- Turning root of a long arm that carries a water hose over a cleaning robot.
- Datum: the underside of the lower of two 6004 bearings (20 x 42 x 12 mm) on a fixed upright spindle. The upper bearing starts at 33 mm.
- The arm, a 35 mm aluminium tube, joins the side with its axis at 30 mm.
- A lug for a locking plunger, 12 mm thick, joins the side between 7 and 19 mm; the plunger stands 40 mm from the axis.
- A water head enters from above with a 41.9 mm spigot, from 49 to 61 mm. It must turn with the arm, and has a groove for M4 set screws at 55 mm.
- A fixed block ends 2 mm below the datum.
- The arm's load is up to 57 N m of tilting.
- Outdoors; 200 a year.

The two bearings resist the tilting as a pair, 33 mm between their middles: 57 / 0.033 = 1.7 kN on each, about a third of a 6004's static rating.

The hub is turned from 6061 bar, which welds to the arm and the lug. It is 50 mm outside and 61 mm long, from the lower bearing's underside to the top of the water head's spigot. That leaves 4 mm of wall round the 42 mm seats. Between the bearings the bore narrows to 37 mm, which gives each outer ring a 2.5 mm shoulder and thickens the wall to 6.5 mm behind the lower half of the arm's weld.

Welding on one side pulls a ring out of round, so the seats are bored only after the arm and lug are on. The upper seat runs on to the top at the same diameter, and so takes the water head's spigot too. Two M4 threads, opposite each other at 55 mm, hold the head.

The part in FreeCAD (millimetres):

```python
"""Boom hub. z = 0 lies 39 mm below the datum, the lower bearing's underside."""

import math
import FreeCAD as App
import Part
from FreeCAD import Vector

Y, Z = Vector(0, 1, 0), Vector(0, 0, 1)
LEAD = 0.5  # lead-in chamfer
RING_FIT = 0.01
B6004 = (20, 42, 12)
HUB_SEAT = B6004[1] - RING_FIT
SWIVEL_BEARINGS = (39, 72)
HUB_D, HUB_FROM, HUB_TO, HUB_WEB, HUB_SCREW = 50, 39, 100, 37, 94


def half_section(points):
    """The half section of a turned piece, from (radius, z) points; a third number chamfers that corner."""
    corners = [Vector(r, 0, z) for r, z in chamfered(points)]
    return Part.Face(Part.makePolygon(corners + corners[:1]))


def chamfered(points):
    result = []
    for before, (r, z, *size), after in zip(points[-1:] + points[:-1], points, points[1:] + points[:1]):
        for other in (before, after) if size else ():
            length = math.dist((r, z), other[:2])
            result.append((r + (other[0] - r) * size[0] / length, z + (other[1] - z) * size[0] / length))
        result += [] if size else [(r, z)]
    return result


HUB = [(HUB_SEAT / 2, HUB_FROM, LEAD), (HUB_D / 2, HUB_FROM, 1), (HUB_D / 2, HUB_TO, 1), (HUB_SEAT / 2, HUB_TO, LEAD), (HUB_SEAT / 2, SWIVEL_BEARINGS[1]), (HUB_WEB / 2, SWIVEL_BEARINGS[1]),
       (HUB_WEB / 2, SWIVEL_BEARINGS[0] + B6004[2]), (HUB_SEAT / 2, SWIVEL_BEARINGS[0] + B6004[2])]

hub = half_section(HUB).revolve(Vector(0, 0, 0), Z, 360)
hub = hub.cut(Part.makeCylinder(4 / 2, 2 * HUB_D, Vector(0, -HUB_D, HUB_SCREW), Y))

result = hub
Part.show(result)
```
